The front of a roll-film camera lifts out of its shell for loading. At one end the shell's lip slips behind the front's frame, and this piece closes that joint from behind so that no light reaches the film.

Depths are from the frame's outer face; distances across are from the lip's free edge, outward being toward the camera's end.
- Frame: inner face 0.8 mm deep.
- Lip: 1.0 to 1.8 mm deep, 110 mm long, running outward from its edge.
- Felt, 2 mm thick, lies behind the lip and must be squeezed by a quarter.
- Support: the wall of the film well, sheet steel. Its outer face is 3.1 mm inward at 3.7 mm depth, and leans a further 18 degrees inward with depth.
- Film spool: axis 9.5 mm outward and 19.5 mm deep, flange radius 15.9 mm. It must turn freely.

The piece also holds this end of the front in the shell. Besides the felt's pressure it takes any pull on the front there, up to the weight of the camera, 1.1 kg, when it is held by its front. Make 20,000 a year.

Squeezed by a quarter, the felt is 1.5 mm thick, so the face behind it belongs at 1.8 + 1.5 = 3.3 mm depth. With the frame this makes a groove 2.5 mm wide.

The piece is a simple angle of 0.8 mm soft steel, cut and bent in a progressive die and painted with the parts it joins. One leg lies on the well's wall and is spot welded there. Because the wall leans 18 degrees, the bend is 72 degrees rather than a right angle.

The other leg reaches 3 mm outward past the lip's edge. There its back corner passes the spool's flange with 0.8 mm to spare, so it can't be much longer. The strip under the felt is 109 mm long, half a millimetre short of the lip at each end. The welded leg is only 100 mm long.

If the whole camera hung on the outer edge of the strip, 11 N would act 5 mm from the bend. Over the 100 mm of the bend that is 11 × 5 / (100 × 0.8² / 6) = 5 MPa, and soft steel yields at 140 MPa or more.

CAD program (FreeCAD, mm):

```python
"""Tongue.

x runs from the middle of the camera: the lip's free edge is at x = -92.5, and outward is -x.
y is the depth from the frame's outer face, and z runs along the lip from its middle.
"""

import FreeCAD as App
import Part
from FreeCAD import Vector
from math import cos, radians, sin, tan

SHEET = 0.8
WRAP_Z = 55
OPENING_Z = 53
TONGUE_X = (-95.5, -91.5)
TONGUE_Y = 3.3
FLOOR_Y = 35.7
WELL_X, WELL_LEAN = -78.5, 18
BEND_R = 0.6  # inside radius


def on_left_wall(y, off=0):
    """A point at depth y, off from the middle of the well's leaning wall toward the inside."""
    return WELL_X - (FLOOR_Y + SHEET / 2 - y) * tan(radians(WELL_LEAN)) + off / cos(radians(WELL_LEAN)), y


def fillet_corner(solid, corner, radius):
    """Round the edge along z whose middle is at corner."""
    middle = Vector(*corner, 0)
    edge = min(solid.Edges, key=lambda e: e.CenterOfMass.distanceToPoint(middle))
    return solid.makeFillet(radius, [edge])


y = TONGUE_Y + SHEET / 2
half_length = OPENING_Z - 3

# The strip's end is square to the leaning wall
end_x, end_y = on_left_wall(y + 6, -SHEET)
dx = SHEET / 2 * cos(radians(WELL_LEAN))
dy = SHEET / 2 * sin(radians(WELL_LEAN))
outer = on_left_wall(TONGUE_Y, -SHEET / 2)
inner = on_left_wall(TONGUE_Y + SHEET, -3 * SHEET / 2)

points = [
    (TONGUE_X[0], TONGUE_Y),
    outer,
    (end_x + dx, end_y - dy),
    (end_x - dx, end_y + dy),
    inner,
    (TONGUE_X[0], TONGUE_Y + SHEET),
]
profile = Part.makePolygon([Vector(px, py, -half_length) for px, py in points + points[:1]])
strip = Part.Face(profile).extrude(Vector(0, 0, 2 * half_length))
strip = fillet_corner(strip, inner, BEND_R)
strip = fillet_corner(strip, outer, BEND_R + SHEET)

tongue = Part.makeBox(
    TONGUE_X[1] - TONGUE_X[0], SHEET, 2 * (WRAP_Z - 0.5),
    Vector(TONGUE_X[0], TONGUE_Y, -(WRAP_Z - 0.5)),
)

result = strip.fuse(tongue).removeSplitter()
Part.show(result)
```
